Design the upright edge for the right rear of a floor robot's steel base plate. It backs the outer skin and the bumper.

The datum is the robot's centre, with Y to the rear and X to the right. The plate's edge is an arc of radius 472 mm that meets a flat at X 348 through a 29 mm corner. The skin lies against your outer face, which follows that edge. A battery 224 mm wide slides out over the plate through the rear middle. Forward of Y 219 a removable piece takes over.

M5 screws come in from outside, 41 mm above the plate, at 20 and 40 degrees from the rear middle and on the flat at Y 287. Nobody can hold a nut behind them. A cable bushing for a 9.5 mm hole sits at 26 degrees, at the same height. The bumper's rail reaches 54 mm above the plate and may be pushed with 900 N at screw height. One per robot, 300 a year.

This is a strip of 3 mm S235, laser-cut flat with its holes, rolled to the plate's edge and welded down. It is 54 mm high, so it backs the bumper's rail to the top.

It starts 15 degrees from the rear middle. Its end there is 121 mm from the centre line, 9 mm clear of the battery. It stops at Y 220, which leaves 1 mm to the removable piece.

The three screw holes are 6.4 mm and take pressed-in M5 clinch nuts, so no one has to reach behind. A fourth hole, 9.5 mm, takes the cable's bushing. For the push I treat 200 mm of the strip as flat: 900 N x 41 mm / (200 x 3² / 6 mm³) = 123 MPa, about half of yield. The curve stiffens it further.

CAD program (build123d, mm):

```python
"""Right rim."""

from math import radians, tan
from build123d import *

CHASSIS_R, CHASSIS_W, CORNER_R = 475, 351, 32
SKIRT_Z = 68
BUMPER_H = 26
SKIN_T = 3
SCREW_Z = SKIRT_Z + BUMPER_H / 2
BAND_SCREW_Y = 287
BUMPER_SCREWS = (-40, -20, 20, 40)
BUMPER_LEAD = -26
BASE_Z, BASE_T, RIM_T = 34, 6, 3
FLOOR_Z = BASE_Z + BASE_T
RIM_END = 220
BATTERY_WAY = 30  # degrees of the rear rim that are left out for the battery
GROMMET = (6.4, 9.5, 12)  # bore, hole in the sheet, head
CLINCH = {3: (4.2, 6.3, 1.5), 4: (5.4, 7.9, 2), 5: (6.4, 8.7, 2), 6: (8.7, 11, 4)}  # shank, body, height
DOWN = (Align.CENTER, Align.CENTER, Align.MAX)
CUT = Mode.SUBTRACT
BOTH = (-1, 1)


def facing(origin, normal, x_dir=None):
    return Plane(origin=origin, z_dir=normal, x_dir=x_dir).location


def drill(places, d, depth):
    """Holes that run down the -Z of each place."""
    with Locations(*places):
        Cylinder(d / 2, depth, align=DOWN, mode=CUT)


def plan(inset):
    """The chassis seen from above."""
    with BuildSketch() as outline:
        Circle(CHASSIS_R - inset)
        Rectangle(2 * (CHASSIS_W - inset), 3 * CHASSIS_R, mode=Mode.INTERSECT)
        fillet(outline.vertices(), CORNER_R - inset)
    return outline.sketch


def radial(angle, r, z):
    """A place on the round end of the chassis, looking outward."""
    return Rot(0, 0, angle) * facing((0, r, z), (0, 1, 0), (-1, 0, 0))


def skirt_screws(r, z):
    """Where a band is screwed to the rim: under the bumper's rail on the round end, and under the side rails on the flats."""
    x = r - CHASSIS_R + CHASSIS_W
    return [radial(a, r, z) for a in BUMPER_SCREWS] + [facing((s * x, BAND_SCREW_Y, z), (s, 0, 0)) for s in BOTH]


def rim_holes(r, z, side=0):
    """The places of a welded rim's nuts, and of the bumper's lead; with a side, only those on it."""
    return [[p for p in places if p.position.X * side >= 0] for places in (skirt_screws(r, z), [radial(BUMPER_LEAD, r, z)])]


RIM_H = SKIRT_Z + BUMPER_H - FLOOR_Z
side = 1

nuts, grommet = rim_holes(CHASSIS_R - SKIN_T + 1, SCREW_Z - FLOOR_Z, side)
with BuildPart() as rim:
    with BuildSketch():
        add(plan(SKIN_T))
        add(plan(SKIN_T + RIM_T), mode=CUT)
        split(bisect_by=Plane.XZ.offset(-RIM_END), keep=Keep.BOTTOM)
        if side:
            split(bisect_by=Plane((0, 0, 0), z_dir=(side, -tan(radians(BATTERY_WAY / 2)), 0)))
    extrude(amount=RIM_H)
    drill(nuts, CLINCH[5][0], RIM_T + 2)
    if grommet:
        drill(grommet, GROMMET[1], RIM_T + 2)

result = rim.part
```
